A framed mirror 914 mm high stands on a dresser, and two uprights behind it keep it from leaning. We need 12,000 uprights a year.

Heights are from the lower edge of the dresser's case. The case's back and the mirror's back lie in one plane. Solid 20 mm rails sit behind a 3 mm back panel, which has clearance holes on each upright's centreline at 25, 65, 697.5 and 737.5 mm. The mirror frame has M6 threads on the same line at 809 and 1,663 mm, and its top edge is at 1,693 mm.

A person may push that edge toward the wall with 50 N, shared by the pair. The upright should not show above the mirror, and may take up 45 mm between furniture and wall. It is fitted in the home with hand tools.

I treat the upright as a cantilever above the highest rail screw. Its share is 25 N on a 955 mm arm, or 24 Nm.

Pine, planed to 60 x 30 mm with the grain along its length, carries this easily. Across a 4.5 mm screw hole the section modulus is 55.5 x 30² / 6 = 8,325 mm³, so the stress is 2.9 MPa. Stiffness matters more to the user: the top moves about 6 mm, which feels firm.

The length is 1,683 mm, which ends 10 mm below the mirror's top edge and out of sight. Running down to the bottom rail lets the upright bear there too, which relieves the upper screws.

Four 4.5 mm holes pass the rail screws, and two 6.6 mm holes pass the M6 bolts. All are on the centreline, so left and right are the same piece.

The part in CadQuery (millimetres):

```python
"""Support."""

import cadquery as cq

HEIGHT = 867
FOOT_H = 88
FACE_H = HEIGHT - FOOT_H
PANEL_T = 15
END_H = FACE_H - PANEL_T
RAIL_H = 91.5
TOP_RAIL_Z = END_H - RAIL_H
BIG_CLEAR = 4.5
BOLT_CLEAR = 6.6
MIRROR_H = 914
SUPPORT_W = 60
SUPPORT_T = 30
SUPPORT_SCREWS = (25, 65)
BOLT_EDGE = 30
SUPPORT_L = FACE_H + MIRROR_H - 10

SUPPORT_SCREW_Z = [rail + z for rail in (0, TOP_RAIL_Z) for z in SUPPORT_SCREWS]
BOLT_Z = (FACE_H + BOLT_EDGE, FACE_H + MIRROR_H - BOLT_EDGE)

support = (
    cq.Workplane("XY")
    .box(SUPPORT_W, SUPPORT_T, SUPPORT_L, centered=(True, False, False))
    .copyWorkplane(cq.Workplane("XZ"))
    .pushPoints([(0, z) for z in SUPPORT_SCREW_Z])
    .hole(BIG_CLEAR)
    .pushPoints([(0, z) for z in BOLT_Z])
    .hole(BOLT_CLEAR)
)

result = support
```
